Circuit boards enter and leave a placing machine through its ends. Design the cover for the upper part of an end; both ends take the same one.

Heights are from the floor, widths from the machine's centre line:
- It closes the space from 668 to 1,438 high, 800 to either side, with small gaps to the covers around it.
- The frame behind has M5 threads 685 to either side at 697, 1,035 and 1,400 high, and 230 to either side at 1,035 and 1,423.
- Steel lugs, 5 mm behind the cover, stand beyond 720 to either side, from 688 to 788 high.
- An earthing strap from the frame ends on an M5 stud inside the cover, on the centre line at 775 high.
- Boards pass at 900, anywhere within 350 of the centre line. They need 60 mm below and 40 mm above. Inside, the placing heads run at 2 m/s and come within 235 mm of the cover's face. No arm may reach them.
- Warm air leaves through at least 150 cm², above the boards. No finger may pass.
- One fitter and a helper take it off for service: under 20 kg.
- 600 a year.

A sheet of 1,596 x 767 mm would drum and show every dent with bare edges. I fold 20 mm flanges along both upright sides and hold it with ten screws. In 2 mm DC01 it weighs about 18 kg.

The flanges would strike the lugs, which lie only 5 mm behind. So they start at 798 mm high, and below that the edge runs on flat, with a 3 mm relief between the two.

No screw holds the bottom edge between the two at 685. If it were bare, a hand that leans with 100 N on the 149 mm strip below the opening would bend it in by some 4 mm if the opening's corners stand firm, and by up to 7 mm if only the screws do. So this edge has a 20 mm flange too, up to 650 on either side to clear the frame's posts, with a 3 mm relief at each end. It raises the strip's second moment of area from 99 to 4,280 mm⁴. The same push on the edge then bends it in by 100 x 770³ / (48 x 210,000 x 4,280) = 1.1 mm between firm corners, and by less than 5 mm if only the screws hold. That costs a third bend and 0.3 kg, which the 18 kg include.

The board opening is 770 x 129 mm, from 818 to 947 high, with 5 mm corners. Air leaves through 81 slots of 30 x 8 mm in three groups, together 183 cm². A slot 8 mm wide stops a finger. The groups leave plain sheet between them.

The board opening does let an arm through, and the heads are only 235 mm away. ISO 13857 asks for 850 mm behind an opening 40 to 120 mm high, and this one has 129 mm. The cover alone can't guard it. The carriages on which the heads ride run closer still, some 30 mm behind it.

So I ask the designer of the line's conveyors for a fixed tunnel over them at each end, at least 850 mm long, which keeps everything behind the cover out of reach. Inside it is 770 mm wide and at most 120 mm high, from 825 to 945, which leaves the boards 75 mm below and 45 mm above. It stands on feet of its own, and six M4 screws hold its flange to the cover, in threads 12 mm above and below the opening. For service they come out and the tunnel is drawn back before the cover is taken off. The machine must not run until the tunnel stands against the opening.

All holes and slots are cut by laser in the flat blank, and the six for the tunnel are tapped M4. Then three bends shape it, the bottom flange's among them. An earthing stud is welded on inside, and then it is painted white, with the threads plugged.

The part in CadQuery (millimetres), without the earthing stud and the tunnel:

```python
"""Upper side panel."""

import cadquery as cq

SIDES = (-1, 1)


def both(points):
    """The points and their mirror images, left and right."""
    return [(side * u, v) for u, v in points for side in SIDES]


def row(count, pitch, middle=0):
    return [middle + pitch * (k - (count - 1) / 2) for k in range(count)]


CLEAR = {2: 2.4, 3: 3.4, 4: 4.5, 5: 5.5, 6: 6.6, 8: 9, 10: 11}
PANEL_SEAM = 668
PANEL_TOP = 1438
PANEL_END = 800
SHEET, GAP, FLANGE = 2, 2, 20
BOARD_GATE = (-385, 385, 818, 947)
BOTTOM_HALF, RELIEF = 650, 3
TUNNEL_SCREWS = [(y, z) for y in row(3, 370) for z in (BOARD_GATE[2] - 12, BOARD_GATE[3] + 12)]
VENT_Z, VENT_GROUPS, VENT_SLOT, VENT_PITCH, VENT_ROWS = 1100, row(3, 470), (30, 8), (52, 15), (5, 6, 5, 6, 5)
POST_Y = 685
SIDE_RAILS_Z = (630, 1035, 1423)
RAIL_SCREW_Y = 230
LUG = (20, 100)
LUG_Z = 738
UPPER_POST_Z = (697, 1035, 1400)
UPPER_PANEL_SCREWS = both([(POST_Y, z) for z in UPPER_POST_Z] + [(RAIL_SCREW_Y, z) for z in SIDE_RAILS_Z[1:]])


def flange(workplane, edge, inward):
    """Section of a bent flange along an edge of the panel; the inside radius is the sheet's thickness."""
    bend = edge + inward * 2 * SHEET
    end = edge + inward * FLANGE
    return (
        workplane.moveTo(-FLANGE, edge)
        .lineTo(-2 * SHEET, edge)
        .tangentArcPoint((0, bend), relative=False)
        .lineTo(0, end)
        .lineTo(-SHEET, end)
        .lineTo(-SHEET, bend)
        .tangentArcPoint((-2 * SHEET, edge + inward * SHEET), relative=False)
        .lineTo(-FLANGE, edge + inward * SHEET)
        .close()
    )


vents = [(y, z) for group in VENT_GROUPS for count, z in zip(VENT_ROWS, row(len(VENT_ROWS), VENT_PITCH[1], VENT_Z)) for y in row(count, VENT_PITCH[0], group)]

low, high = PANEL_SEAM + GAP / 2, PANEL_TOP - GAP
edge = PANEL_END - GAP
flat_top = LUG_Z + LUG[1] / 2 + 7
flange_low = LUG_Z + LUG[1] / 2 + 10

panel = (
    cq.Workplane("YZ")
    .moveTo(0, (low + high) / 2)
    .rect(2 * (edge - 2 * SHEET), high - low)
    .extrude(-SHEET)
)

# beside the cover lugs the edge runs on flat
panel = panel.union(
    cq.Workplane("YZ").moveTo(0, (low + flat_top) / 2).rect(2 * edge, flat_top - low).extrude(-SHEET)
)
for side in SIDES:
    panel = panel.union(
        flange(cq.Workplane("XY", origin=(0, 0, flange_low)), side * edge, -side).extrude(high - flange_low)
    )

# the bottom flange ends short of the frame's posts, with a relief at each end
panel = panel.cut(
    cq.Workplane("YZ").moveTo(0, low + SHEET).rect(2 * (BOTTOM_HALF + RELIEF), 2 * SHEET).extrude(-SHEET)
)
panel = panel.union(flange(cq.Workplane("XZ"), low, 1).extrude(BOTTOM_HALF, both=True))

y0, y1, z0, z1 = BOARD_GATE
gate = (
    cq.Workplane("YZ")
    .moveTo((y0 + y1) / 2, (z0 + z1) / 2)
    .rect(y1 - y0, z1 - z0)
    .extrude(-SHEET)
    .edges("|X")
    .fillet(5)
)

result = (
    panel.cut(gate)
    .pushPoints(UPPER_PANEL_SCREWS)
    .circle(CLEAR[5] / 2)
    .cutBlind(-SHEET)
    .pushPoints(TUNNEL_SCREWS)
    .circle(4 / 2)  # M4 threads for the tunnel's flange, at the major diameter
    .cutBlind(-SHEET)
    .pushPoints(vents)
    .slot2D(*VENT_SLOT)
    .cutBlind(-SHEET)
)
```
